Above the door of a workbench cupboard, a cross-piece closes the gap up to the roof. Places count from the middle of the cabinet's lower rear edge, y forward, z up.

- Fits between two uprights whose faces are 458 mm apart.
- Fills the front from z = 405 to the roof's underside at z = 454, flush with the cabinet's face at y = 585.
- The door's upper edge is at z = 402, and the door is 18 mm deep behind the face. It hangs on pins 22 mm long. When shut it must not lift off them, even if someone pries upwards.
- It ties the uprights together and supports the front edge of the 1 mm roof.
- Dry rooms.
- 1,000 a year.

A U with its web in front does all of this in one folded piece. The web, 49 mm high, closes the gap. The upper flange lies under the roof, carries its front edge and takes the spot welds. The lower flange stands 3 mm above the door, so a shut door rises 3 mm and then stops, with 19 mm of its pins still engaged.

Both flanges are 15 mm deep, so the lower one covers most of the door's 18 mm and can't be slipped past. The ends are cut square at 458 mm and butt against the uprights, where the web and the lower flange can be welded. The uprights end at z = 452.5, level with the upper flange's underside, so that flange is held by its spot welds to the roof.

The material is DC01, 1.5 mm thick, laser-cut, with two bends on a press brake. Powder coat goes on with the whole cabinet.

The model, in OpenSCAD:

```openscad
// Header. The origin is the middle of the web's front face; x runs along the header, y is up and z points to the cabinet's rear.

$fn = 96;

BOX_W = 500;
THIN = 1;
THICK = 1.5;
FLANGE = 15;
HEADER_H = 49;
UPRIGHT_DEEP = 20;
INNER_W = BOX_W - 2 * THIN;
OPEN_W = INNER_W - 2 * UPRIGHT_DEEP;

eps = 0.01;

// Rectangle standing on y = 0, with its two bottom corners rounded.
module round_bottom(width, height, r) {
    hull() {
        for (side = [-1, 1])
            translate([side * (width / 2 - r), r])
                circle(r = r);
        translate([-width / 2, r])
            square([width, height - r]);
    }
}

module inside() {
    translate([0, THICK])
        round_bottom(HEADER_H - 2 * THICK, FLANGE - THICK + eps, THICK);
}

module header() {
    rotate([90, 0, 90])
        linear_extrude(height = OPEN_W, center = true)
            difference() {
                round_bottom(HEADER_H, FLANGE, 2 * THICK);
                inside();
            }
}

header();
```
